The thumb rests on this part, at the top of a control stick on a handheld transmitter. All heights are from the stick's pivot, with the stick upright.

The stick ends in a 4.2 mm round spigot, 3.4 mm long, that rises from a 6.4 mm shoulder at 19 mm. The part goes on last, after the case is closed, and must stay on without glue or screws. The stick tilts 25 degrees each way on two axes, also on both at once. The case face is at 12 mm; round the stick it carries a raised ring, 34 mm across at its foot and rising to 13.3 mm at 28.6 mm diameter. Nothing may touch at full tilt.

Thumbs push sideways with about 1 N and may be damp. Make 60,000 a year.

Full tilt on both axes sets the diameter. Together they lean the stick about 35 degrees. A 16.5 mm cap whose skirt ends 21 mm above the pivot then clears the case face by about 0.5 mm, and another millimetre of radius would touch it.

The cap is moulded in ABS, as a 1.3 mm shell with a 3.2 mm skirt and a central tube that meets the stick's 6.4 mm shoulder. Four crush ribs in the tube grip the spigot by friction. The bore is 3.9 mm deep, so the spigot ends 0.5 mm short of its end and the cap seats on the shoulder.

On top, 54 raised dots, 1 mm wide and 0.3 mm high, give the thumb hold. The upper edge is rounded by 0.9 mm.

The part in CadQuery (millimetres):

```python
"""Stick cap."""

import math
import cadquery as cq

DRAFT = 1
CRUSH, RIB_R, RIB_PLAY = 0.3, 0.4, 0.15  # a seat that friction alone holds: its ribs' interference, their radius, the play between them
STEM_D = 6.4
STEM_TOP = 21
SPIGOT_D = 4.2
CAP_D, CAP_TOP, CAP_H, CAP_WALL = 16.5, 26.2, 3.2, 1.3
CAP_DOTS, CAP_DOT_D, CAP_DOT_H = [(1.8, 6), (3.4, 12), (5, 18), (6.6, 18)], 1, 0.3  # radius, count
MAIN_TOP = -5
GIMBAL_PIVOT = 7
PIVOT_Z = MAIN_TOP + GIMBAL_PIVOT


def lean(height, angle=DRAFT):
    return height * math.tan(math.radians(angle))


def cone(bottom_r, top_r, height, z=0):
    """A cone standing on height z"""
    return cq.Workplane(obj=cq.Solid.makeCone(bottom_r, top_r, height, cq.Vector(0, 0, z)))


def ribbed_bore(d, depth, ribs, crush=CRUSH, rib=RIB_R, play=RIB_PLAY, flare=0.1):
    """The hole for a pin of diameter d, from its mouth at z = 0 upward, with crush ribs and a lead-in"""
    rib_posts = (
        cq.Workplane("XY")
        .polarArray((d - crush) / 2 + rib, 45, 360, ribs)
        .circle(rib)
        .extrude(depth)
    )
    return (
        cq.Workplane("XY")
        .circle((d + play) / 2)
        .extrude(depth)
        .cut(rib_posts)
        .union(cone((d + play) / 2 + flare, (d - crush) / 2 - 0.05, 0.6))
    )


top, shoulder = CAP_TOP - PIVOT_Z, STEM_TOP - PIVOT_Z
stem_h = top - CAP_WALL - shoulder

cap = (
    cone(CAP_D / 2, CAP_D / 2 - lean(CAP_H, 2), CAP_H, top - CAP_H)
    .faces(">Z")
    .edges()
    .fillet(0.9)
    .cut(cone(CAP_D / 2 - CAP_WALL, CAP_D / 2 - CAP_WALL - 0.1, CAP_H - CAP_WALL, top - CAP_H))
    .union(cone(STEM_D / 2, STEM_D / 2 + 0.1, stem_h, shoulder))
    .cut(ribbed_bore(SPIGOT_D, stem_h, 4, crush=0.4, play=-0.04).translate((0, 0, shoulder)))
)

dot = cone(CAP_DOT_D / 2, CAP_DOT_D / 4, CAP_DOT_H).val()
for radius, count in CAP_DOTS:
    dots = (
        cq.Workplane("XY", origin=(0, 0, top))
        .polarArray(radius, 0, 360, count)
        .eachpoint(lambda loc: dot.moved(loc), True)
    )
    cap = cap.union(dots)

result = cap
```
